- This is the top face of a hand-out sample of food conveyor belt. It grips the goods and keeps oil and water out of the cloth below.
- It lies on a woven polyester body, 31 x 20 mm with R0.5 corners and 2.0 mm thick. Datum: the top of that body. The whole face is in contact, and the edges must be flush.
- Up to 0.8 mm of height is free above the datum, and 0.6 g of mass.
- The belt bends round 60 mm pulleys with this face outwards. The line that keeps its length lies 1.05 mm below the datum, at a radius of 30.95 mm.
- Contact with bread, sweets and fatty meat to EU 1935/2004 and EU 10/2011, from -20 °C in a freezer to +80 °C.
- Buyers rub it, oil it and pick at its edge. We need 5,000 a year at a few cents each.

Fatty food and a freezer rule out plasticised PVC, which stiffens in the cold and can lose plasticiser into fat. I use polyurethane rubber, a thermoplastic food grade that melts onto the primed cloth over the whole face, so there is no loose edge to pick at.

The sheet is 0.5 mm thick. That leaves 0.3 mm of the free height and weighs about 0.36 g at 580 g/m². Round the smallest pulley its outer face stretches (1.05 + 0.5) / 30.95 = 5.0%, which is small for this rubber; cracking after many turns still has to be tested.

Cutting the cover alone and placing it 5,000 times would cost too much and leave steps at the edge. It is therefore laminated first, and one stroke of a steel-rule die cuts it together with the cloth, giving both the same 31 x 20 mm outline. The rule enters from this side and draws the top edge round, R0.15. The face is embossed matte.

The part in FreeCAD (millimetres):

```python
"""Cover. Carrying face: black polyurethane, embossed matte."""

import FreeCAD as App
import Part
from FreeCAD import Vector

LENGTH = 31  # along the warp, the way the belt runs
WIDTH = 20  # along the weft
CORNER_R = 0.5
COVER_T = 0.5
EDGE_R = 0.15  # the rule draws the cover's top edge round as it enters


def layer(thickness):
    """The outline that one stroke of the rule cuts through cover and carcass."""
    box = Part.makeBox(LENGTH, WIDTH, thickness, Vector(-LENGTH / 2, -WIDTH / 2, 0))
    corners = [e for e in box.Edges if abs(e.CenterOfMass.z - thickness / 2) < 1e-4]
    return box.makeFillet(CORNER_R, corners)


cover = layer(COVER_T)  # the embossing roll's fine grain is drawn flat
top_edges = [e for e in cover.Edges if abs(e.CenterOfMass.z - COVER_T) < 1e-4]
cover = cover.makeFillet(EDGE_R, top_edges)

result = cover
Part.show(result)
```
